This gear idles on a servo's 1.2 mm potentiometer shaft, directly beneath the output gear, and has two jobs: to reduce speed, and to pass a 20 N thumb push from the output down to a fixed neck 2.2 mm across. From the neck's face, an 11-tooth nylon pinion of module 0.2, shifted out 0.25 module, reaches up to 1.5 mm and drives it at 3:1, while a 26-tooth wheel of module 0.25, shifted in 0.2, lies from 1.52 to 3.52 mm and is to turn 2.9 times slower; both are on one axis, 4.4 mm away. The output gear's underside is at 3.82 mm and the case comes within 3.57 mm of the axis. It carries 12.5 mN m at stall and turns at 900 rpm in grease; make 500,000 a year.

The thick shaft is the difficulty, because its 1.23 mm bore eats into the pinion. Nine teeth of module 0.25, shifted out by 0.3 module, keep a root diameter of 1.85 mm and so 0.31 mm of wall.

The pinion's teeth carry 11 N at stall. I estimate 35 MPa at their roots, which plain PA6 stands at about 45 MPa when moist. Wheel and pinion are one moulding.

The wheel has 33 teeth, 6.86 mm across, and passes the case by about 0.14 mm. Its face is 1.2 mm, which leaves 0.3 mm below the wheel above.

The pinion continues to 3.78 mm overall, so the output gear comes down on its end after 0.04 mm in all and the push goes through solid nylon into the neck. Gate stubs lie in three sunk wells, outside the neck's contact face.

The part in build123d (millimetres):

```python
"""Third gear."""

from collections import namedtuple
from math import acos, cos, degrees, pi, radians, sin, tan
from build123d import *

LOBE_CENTRES = 4.4
Stage = namedtuple("Stage", "module pinion wheel shift face centres gates")  # shift: modules, out on the pinion; the wheel is shifted in to suit the centres
STAGES = [
    Stage(0.15, 11, 32, 0.25, 0.8, 3.225, 3),
    Stage(0.15, 11, 42, 0.25, 0.7, 3.975, 3),
    Stage(0.2, 11, 33, 0.25, 1.2, LOBE_CENTRES, 3),
    Stage(0.25, 9, 26, 0.3, 2, LOBE_CENTRES, 4),  # four gates in this wheel, so that the fronts meet amid the teeth of the 8-tooth pinion moulded on it, off their roots
    Stage(0.3, 8, 21, 0.25, 3, LOBE_CENTRES, 1),  # one gate in the output gear's wheel, on the side of its working teeth
]
PRESSURE_ANGLE = 20
PINION_ADDENDUM, WHEEL_ADDENDUM, ROOT_PLAY = 1, 0.9, 0.2  # modules
BACKLASH = 0.1  # modules, in each mesh
GEAR_GAP = 0.3
END_PLAY = 0.02
RUN_PLAY = 0.03
BORE_EDGE = 0.08
GATE_RING, GATE_WELL, GATE_SUNK = 0.65, 0.8, 0.2  # the gates break off in wells, at this share of the pitch radius
LOWEST_WHEEL_Z = 12.5
STACK_Z = [LOWEST_WHEEL_Z + sum(s.face + GEAR_GAP for s in STAGES[1:k]) for k in range(1, len(STAGES))]
WHEEL_Z = [STACK_Z[1], *STACK_Z]
POT_SHAFT = 1.2
UP = (Align.CENTER, Align.CENTER, Align.MIN)


def polar(r, angle):
    return r * cos(radians(angle)), r * sin(radians(angle))


def gear_outline(module, teeth, shift, addendum, dedendum, turn):
    """Involute teeth with round roots; one tooth points along turn."""
    pressure = radians(PRESSURE_ANGLE)
    pitch = module * teeth / 2
    base, tip, root = pitch * cos(pressure), pitch + module * (addendum + shift), pitch - module * (dedendum - shift)
    foot = root + 0.25 * module
    start = max(base, foot)
    at_base = (pi / 2 + 2 * shift * tan(pressure) - BACKLASH / 2) / teeth + tan(pressure) - pressure
    step = 360 / teeth

    def flank(r, side, middle=0):
        roll = acos(min(base / r, 1))
        return polar(r, middle + side * degrees(at_base - tan(roll) + roll))

    with BuildLine(mode=Mode.PRIVATE) as tooth:
        for side in (-1, 1):
            ThreePointArc(*[flank(r, side) for r in (start, 0.6 * start + 0.4 * tip, tip)])
        ThreePointArc(flank(tip, -1), (tip, 0), flank(tip, 1))
        ThreePointArc(flank(start, 1), polar(root, step / 2), flank(start, -1, step))
    with BuildSketch() as outline:
        make_face([edge.rotate(Axis.Z, turn + k * step) for k in range(teeth) for edge in tooth.edges()])
    return outline.sketch


def pinion_outline(stage, facing):
    return gear_outline(stage.module, stage.pinion, stage.shift, PINION_ADDENDUM, WHEEL_ADDENDUM + ROOT_PLAY, facing)


def wheel_outline(stage, facing):
    shift = stage.centres / stage.module - (stage.pinion + stage.wheel) / 2 - stage.shift
    return gear_outline(stage.module, stage.wheel, shift, WHEEL_ADDENDUM, PINION_ADDENDUM + ROOT_PLAY, facing + 180 / stage.wheel)


def gate_places(stage):
    return [polar(GATE_RING * stage.module * stage.wheel / 2, 360 * k / stage.gates) for k in range(stage.gates)]


k = 2
axle = POT_SHAFT
long = WHEEL_Z[4] - END_PLAY - WHEEL_Z[2]
driver_at = 0
driven_at = 0

bore = (axle + RUN_PLAY) / 2
with BuildPart() as gear:
    extrude(wheel_outline(STAGES[k], driver_at), amount=STAGES[k].face)
    extrude(pinion_outline(STAGES[k + 1], driven_at), amount=long)
    Hole(bore)
    chamfer(gear.edges().filter_by(GeomType.CIRCLE).filter_by(lambda edge: edge.is_closed), BORE_EDGE)
    with Locations(*gate_places(STAGES[k])):
        Cylinder(GATE_WELL / 2, GATE_SUNK, align=UP, mode=Mode.SUBTRACT)

result = gear.part
```
